A servo motor stands upright in the robot's turret, with its top above the deck. Its two leads rise through an opening in the deck and run back into plugs on the motor's side. Please cover the leads and the opening.

Take the base axis and the deck's top as zero, with x forward. The motor's lower body fills the deck up to x -43; from there the opening reaches to x 44, and from y -32 to 32. The power plug ends at x -30, 20 mm up, and is Ø28. The encoder plug ends at x -49, 51 mm up, with a 7 mm lead. Above the deck the motor's side lies at x -58, and its top is 62 mm up. Two bought spacers, Ø10 and 60 mm tall, stand on M5 threads at (12, -52) and (12, 52).

Chips and coolant fall from above; motor and leads are sealed themselves. Nobody stands on it. 600 a year.

The plugs come from behind, so the hood is a box with no rear wall and no floor. Three flanges close the front and both sides, and the open side faces the motor.

I use 2 mm DC01, laser-cut, folded, deburred and powder-coated. Three straight folds need no special tool.

On the 60 mm spacers the roof's underside clears the encoder lead, whose top is at 54.5 mm, by 5.5 mm. The roof's top comes out level with the motor's at 62 mm. The flanges reach 60.5 mm down from there and stop 1.5 mm above the deck, so water runs out below them and the spacers carry the hood.

Outside it measures 102 × 128 mm. The side flanges stand 5 mm clear of the spacers. Two 5.5 mm holes take the screws.

The roof and side flanges reach back to x -52. A roof that ended at x -46 would cover the opening, but the encoder plug ends at x -49, so 3 mm of the encoder lead would lie bare to falling chips. The plug's Ø14 end lies 2 mm below the roof, and the motor's side 6 mm behind it.

The part in CadQuery (millimetres):

```python
"""Hood."""

import math
import cadquery as cq

CLEAR = {3: 3.4, 4: 4.5, 5: 5.5, 6: 6.6, 8: 9, 10: 11, 12: 13.5}
SHEET = 2
BEND_R = 2
HOOD_POSTS, HOOD_H = [(12, -52), (12, 52)], 60
HOOD = [(-52, -60), (46, -60), (46, 60), (-52, 60)]  # it reaches back over the encoder plug's end, at x -49
DEPTH = HOOD_H + SHEET - 1.5


def flange(a, b):
    """The bend and the flange that goes down from the blank's edge a to b."""
    a, b = cq.Vector(*a), cq.Vector(*b)
    out = (b - a).normalized().cross(cq.Vector(0, 0, 1))
    outer = BEND_R + SHEET
    s = math.sqrt(0.5)
    return (
        cq.Workplane(cq.Plane(origin=b, xDir=out, normal=a - b))
        .moveTo(0, 0)
        .lineTo(0, -SHEET)
        .threePointArc((BEND_R * s, BEND_R * s - outer), (BEND_R, -outer))
        .lineTo(BEND_R, -DEPTH)
        .lineTo(outer, -DEPTH)
        .lineTo(outer, -outer)
        .threePointArc((outer * s, outer * s - outer), (0, 0))
        .close()
        .extrude((b - a).Length)
    )


hood = (
    cq.Workplane("XY")
    .polyline(HOOD)
    .close()
    .extrude(-SHEET)
    .pushPoints(HOOD_POSTS)
    .circle(CLEAR[5] / 2)
    .cutBlind(-SHEET)
)
for a, b in zip(HOOD, HOOD[1:]):
    hood = hood.union(flange(a, b))

result = hood
```
